A right-angle gearbox inside a tracked vehicle drives the sprocket outside through this part.

Distances run outward from the gearbox's front face, in mm.
- Gearbox: hollow shaft, bore 25, from −90 to 0, for a key 8 x 7 x 50. A large washer and an M12 bolt close its far end.
- A loose spacer fills 0 to 40. A 6205 bearing's inner ring, bore 25, sits at 40 to 55. All are clamped in one row.
- A seal runs on 32 diameter, from 57 to 64.
- The sprocket's parts, with bores of 30 to 30.2, fill 80 to 148; a drum with a bore of 30 follows. Four M8 screws on a 60 circle pull it on from outside.
- Torque is 43 N m, 110 at peak. Allow 3 kN of track pull, square to the shaft at 114.
- Needed each year: four.

Everything sits on one axis, so this is a turned piece, held on a centre, with only the keyway milled. The most heavily bent section is the 25 mm seat under the middle of the bearing: 3000 × 66.5 = 200 N m gives 130 MPa in bending, and 110 N m gives 36 MPa in torsion. Together that is 144 MPa, which even C45 takes unhardened as a single pull. But the shaft turns under the pull, so the bending reverses each turn, and the worst place is the corner at 55: 3000 × 59 = 177 N m gives 115 MPa, which a sharp corner about doubles to 230. Unhardened C45 lasts to about 210, so it could crack there. The corner therefore has a radius of 0.8, which clears the bearing ring's own corner of at least 1, and the bar is 42CrMo4, sold quenched and tempered, so nothing is hardened after turning: about 220 MPa stands against 290.

The shoulder at 55 steps up to the 32 mm seal journal. A 1.5 chamfer there would leave the bearing a face of only 29 diameter, where a 6205 needs at least 30.6. A taper 0.7 high and 2 long leaves it 30.6 and still leads the seal's lip on. It ends at 57, where the seal begins. The M12 thread in the tail draws gearbox, spacer and bearing ring against it. The tail stops 0.4 short of the gearbox's far face, so the washer clamps the gearbox and not the shaft.

A 76 mm flange, 12 thick, is turned from the same bar. It takes the four M8 threads and passes the torque on without a second key. The 29.8 pilot beyond it runs on to 164 and centres the drum as well. In the keyway, 4 deep, the peak torque presses with about 52 MPa.

CAD program (FreeCAD, mm):

```python
"""Drive shaft, of 42CrMo4 bar sold quenched and tempered. z runs outward, and z = 0 lies 114 outside the gearbox's front face."""

import math
import FreeCAD as App
import Part
from FreeCAD import Vector

HULL_HALF = 172
SIDE_T = 8
TRACK_Y = 278
HULL_LANE = HULL_HALF - TRACK_Y
PRESS = 0.02
PLAY = 0.4
STAR_T = 12
STAR_LANE = 22
STAR_PILOT = 30
STAR_PCD = 60
KEY_DEPTH = 4
DRIVE_D = 25
GEARBOX_W = 90
KEY = (8, 7, 50)
DRIVE_BEARING, DRIVE_BEARING_LANE, DRIVE_SEAL = (25, 52, 15), -74, (32, 52, 7)  # 6205
SEAT_ROUND = 0.8  # in the corner behind the bearing, whose own corner of at least 1 clears it
SEAL_TAPER = (0.7, 2)  # height and length; it leaves the bearing a face of 30.6
GEARBOX_LANE = HULL_LANE - SIDE_T
KEY_LANE = GEARBOX_LANE - GEARBOX_W / 2
X = Vector(1, 0, 0)
Z = Vector(0, 0, 1)
PITCH = {2: 0.4, 2.5: 0.45, 3: 0.5, 4: 0.7, 5: 0.8, 6: 1, 8: 1.25, 10: 1.5, 12: 1.75, 16: 2}


def polar(r, angle, z=0):
    return Vector(r * math.cos(math.radians(angle)), r * math.sin(math.radians(angle)), z)


def circle_of(pcd, count, z=0, start=0):
    return [polar(pcd / 2, start + 360 * k / count, z) for k in range(count)]


def holes(points, d, depth, way=Vector(0, 0, -1)):
    return [Part.makeCylinder(d / 2, depth, p, way) for p in points]


def tapped(points, m, depth, way=Vector(0, 0, -1)):
    """Blind threads, with the tap drill's run-out under them."""
    return holes(points, m, depth, way) + holes(points, round(m - PITCH[m], 1), depth + 2.5 * PITCH[m], way)


tail, shoulder, face, d = GEARBOX_LANE - GEARBOX_W + PLAY, DRIVE_BEARING_LANE + DRIVE_BEARING[2], -STAR_LANE - STAR_T, DRIVE_D - 0.02

# Half section of (radius, z), with its 1 mm chamfers drawn in
seat = (DRIVE_D + PRESS / 2) / 2
seal = DRIVE_SEAL[0] / 2
pilot = (STAR_PILOT - 0.2) / 2
inner = [
    (0, tail),
    (d / 2 - 1, tail),
    (d / 2, tail + 1),
    (d / 2, DRIVE_BEARING_LANE - 2),
    (seat, DRIVE_BEARING_LANE),
    (seat, shoulder - SEAT_ROUND),
]
outer = [
    (seat + SEAT_ROUND, shoulder),
    (seal - SEAL_TAPER[0], shoulder),
    (seal, shoulder + SEAL_TAPER[1]),
    (seal, face - 12),
    (37, face - 12),
    (38, face - 11),
    (38, face - 1),
    (37, face),
    (pilot, face),
    (pilot, 49),
    (pilot - 1, 50),
    (0, 50),
    (0, tail),
]
inner = [Vector(r, 0, z) for r, z in inner]
outer = [Vector(r, 0, z) for r, z in outer]
bend = SEAT_ROUND * (1 - math.sqrt(0.5))
corner = Part.Arc(inner[-1], Vector(seat + bend, 0, shoulder - bend), outer[0]).toShape()
section = Part.Wire(Part.makePolygon(inner).Edges + [corner] + Part.makePolygon(outer).Edges)
shaft = Part.Face(section).revolve(Vector(0, 0, 0), Z, 360)

shaft = shaft.cut(holes(circle_of(STAR_PCD, 4, face, 45), 8, 12))
shaft = shaft.cut(tapped([Vector(0, 0, tail)], 12, 20, Z))

# Keyway with round ends
floor = DRIVE_D / 2 - KEY_DEPTH
half = KEY[0] / 2
low, high = KEY_LANE - KEY[2] / 2, KEY_LANE + KEY[2] / 2
a, b = Vector(floor, -half, low + half), Vector(floor, -half, high - half)
c, e = Vector(floor, half, high - half), Vector(floor, half, low + half)
slot = Part.Wire([
    Part.LineSegment(a, b).toShape(),
    Part.Arc(b, Vector(floor, 0, high), c).toShape(),
    Part.LineSegment(c, e).toShape(),
    Part.Arc(e, Vector(floor, 0, low), a).toShape(),
])
shaft = shaft.cut(Part.Face(slot).extrude(X * 5))

result = shaft.removeSplitter()
Part.show(result)
```
